A corrugated hose, 22 mm outside, carries tubes and leads in an arch from a fixed plate to a moving head. This part holds its fixed end. We need 50 a year.

The plate has two M5 threads, 10 mm deep and 24 mm apart in line with the hose. Take the front one, at the plate's surface, as datum. The hose leaves level toward the rear, 67 mm above the plate, and its end is held in a split ribbed bush 25 mm in diameter and 10 mm long. The bush's outer face lies 64 mm behind the datum.

A bundle up to 12 mm thick comes up through the plate in front of the part and has to enter the hose from the front without a sharp bend. The head moves 100 mm every few seconds, so the hose tugs constantly and must not work loose. It should come off without disturbing the screws in the plate.

The hose sits high and behind the screws, which gives an L: a foot 46 mm high along the plate, and a pillar 20 mm thick at the rear that rises to 84 mm. The part is 30 mm wide and 74 mm long, milled from 6061. The inner corner has a 6.5 mm radius for the cutter.

The pillar is bored from the rear, 25 mm for the bush to a depth of 10 mm, then 16 mm through for the bundle. The step stops the bush. Beside the bush 2.5 mm of metal remains on each side.

The foot's top lies 21 mm below the hose's axis, so the bundle comes in over it freely.

An M3 set screw from the top presses on the bush, and slackening it releases the hose alone. The two M5 screws stand in deep counterbores with 12 mm under their heads, so ordinary 20 mm screws reach the plate.

CAD program (build123d, mm):

```python
"""Hose post. y = 0 is the foot's front end and z = 0 the plate; the datum, the front screw, is at y = 10."""

import math
from functools import cache
from build123d import *

RIGHT = (1, 0, 0)
FRONT = (0, -1, 0)
UP = (0, 0, 1)
DOWN = (0, 0, -1)
CLEAR = {3: 3.4, 4: 4.5, 5: 5.5, 6: 6.6, 8: 9, 10: 11, 12: 13.5, 16: 17.5}
COUNTERBORE = {3: 6, 4: 8, 5: 10, 6: 11, 8: 14}
DRILL_POINT = math.tan(math.radians(31))  # 118 degrees
WAY_HOLE = 16
HOSE_BORE = 25
HOSE_SCREW = 5
HOLDER_SOCKET = 10
POST, POST_RING, POST_SCREWS = (30, 74, 46), (20, 67, 84), (10, 34)


def turned(profile, points=((0, 0, 0),), way=UP, mode=Mode.ADD):
    """Revolves an outline of (diameter, distance along way) at each point."""
    corners = [p for k, p in enumerate(profile) if p != profile[k - 1]]
    solid = Solid.revolve(Face(Wire.make_polygon([(d / 2, 0, z) for d, z in corners])), 360, Axis.Z)
    add([Plane(p, z_dir=way).location * solid for p in points], mode=mode)


def holes(profile, points, way):
    if points:
        turned([(0, 0), *profile, (0, profile[-1][1])], points, way, Mode.SUBTRACT)


def drilled(d, depth, points, way, blind=False):
    holes([(d, 0), (d, depth)] + [(0, depth + d / 2 * DRILL_POINT)] * blind, points, way)


def counterbored(size, depth, grip, points, way):
    holes([(COUNTERBORE[size], 0), (COUNTERBORE[size], depth - grip), (CLEAR[size], depth - grip), (CLEAR[size], depth)], points, way)


def outline(corners):
    """A face through (x, y) or (x, y, radius) corners."""
    face = Face(Wire.make_polygon([c[:2] for c in corners]))
    for x, y, radius in (c for c in corners if len(c) == 3):
        face = face.fillet_2d(radius, [face.vertices().sort_by_distance((x, y, 0))[0]])
    return face


def along_x(face, x0, x1, mode=Mode.ADD):
    """Extrudes a face drawn in (y, z)."""
    extrude(Plane.YZ.offset(x0) * face, x1 - x0, dir=RIGHT, mode=mode)


@cache
def make_hose_post():
    w, length, h = POST
    ring, axis, top = POST_RING
    with BuildPart() as part:
        along_x(outline([(0, 0), (length, 0), (length, top), (length - ring, top), (length - ring, h, 6.5), (0, h)]), -w / 2, w / 2)
        holes([(HOSE_BORE, 0), (HOSE_BORE, HOLDER_SOCKET), (WAY_HOLE, HOLDER_SOCKET), (WAY_HOLE, ring)], [(0, length, axis)], FRONT)
        counterbored(5, h, 12, [(0, y, h) for y in POST_SCREWS], DOWN)
        drilled(3, top - axis, [(0, length - HOSE_SCREW, top)], DOWN)
    return part.part


result = make_hose_post()
```
